This is the fixed axle of a mountain bike's rear hub; the wheel turns round it on two bearings. Positions run from the middle between the dropouts, plus toward the brake.

- Dropout faces at ±67.5 mm, plates 6 mm thick with 10 mm slots. The axle locates in both slots and stops short of the plates' outer faces.
- A 5 mm skewer passes through it.
- Two bearings, 10 mm bore and 8 mm wide, have their inboard faces at −44 and +39. Their inner rings slide on, and the axle must hold them apart.
- Outside each bearing come a 0.5 mm washer and an M10 × 1 nut, whose first 3 mm is bored to 10.5 mm.
- Between the bearings it passes through a 12.5 mm bore.
- Peak bearing loads: 2.7 kN at −48, 1.1 kN at +43.
- Wet use; 50,000 a year.

The drive end decides the material. The dropout there carries about 2.5 kN, and the thread ends 13.5 mm inside it: 34 N·m on an M10 × 1 root with a 5.4 mm bore is about 600 MPa. I choose 42CrMo4 tube, hardened to a yield near 930 MPa and blackened. Tube comes with the hole in it.

The body is 12 mm, which clears the 12.5 mm bore and leaves a shoulder at each bearing, 83 mm apart. The journals are ground to 9.99 mm so that the rings slide on. They run 10 mm from the shoulder, so the thread begins 2 mm outside the bearing, within the nut's counterbore. A 9.7 mm relief with a 0.6 mm radius lets the grinding wheel run out and keeps the corner round, since bending there is also about 600 MPa.

At 144 mm overall, each stub stands 4.5 mm into its 6 mm plate.

The part in CadQuery (millimetres):

```python
"""Axle."""

import cadquery as cq

AXLE_L = 144
AXLE_D = 10
AXLE_BODY_D, AXLE_BORE = 12, 5.4  # bore for a 5 mm skewer
JOURNAL_D, JOURNAL_L = 9.99, 10  # g6 bearing seats, which run on under the nuts
UNDERCUT_D, UNDERCUT_W, UNDERCUT_R = 9.7, 2, 0.6  # DIN 509 E relief at each shoulder
LEAD_IN = 0.7  # chamfer at the start of a thread
DRIVE_STEP_X, DISC_STEP_X = -44, 39  # shoulders of the axle


def axle_end(step_x):
    """Thread, journal, relief and shoulder, from the tip inward."""
    side = 1 if step_x > 0 else -1
    tip, journal, relief = side * AXLE_L / 2, step_x + side * JOURNAL_L, step_x + side * UNDERCUT_W
    return [(AXLE_D / 2 - LEAD_IN, tip), (AXLE_D / 2, tip - side * LEAD_IN), (AXLE_D / 2, journal),
            (JOURNAL_D / 2, journal), (JOURNAL_D / 2, relief), (UNDERCUT_D / 2, relief - side * UNDERCUT_R),
            (UNDERCUT_D / 2, step_x), (AXLE_BODY_D / 2, step_x)]


half_section = (
    cq.Sketch()
    .polygon([(0, -AXLE_L / 2), *axle_end(DRIVE_STEP_X), *axle_end(DISC_STEP_X)[::-1],
              (0, AXLE_L / 2), (0, -AXLE_L / 2)])
    .vertices(cq.selectors.NearestToPointSelector((UNDERCUT_D / 2, DRIVE_STEP_X, 0))
              + cq.selectors.NearestToPointSelector((UNDERCUT_D / 2, DISC_STEP_X, 0)))
    .fillet(UNDERCUT_R)
    .reset()
)

axle = (
    cq.Workplane("XZ")
    .placeSketch(half_section)
    .revolve(360, (0, 0, 0), (0, 1, 0))
    .faces(">Z")
    .workplane(origin=(0, 0, 0))
    .hole(AXLE_BORE)
)

result = axle
```
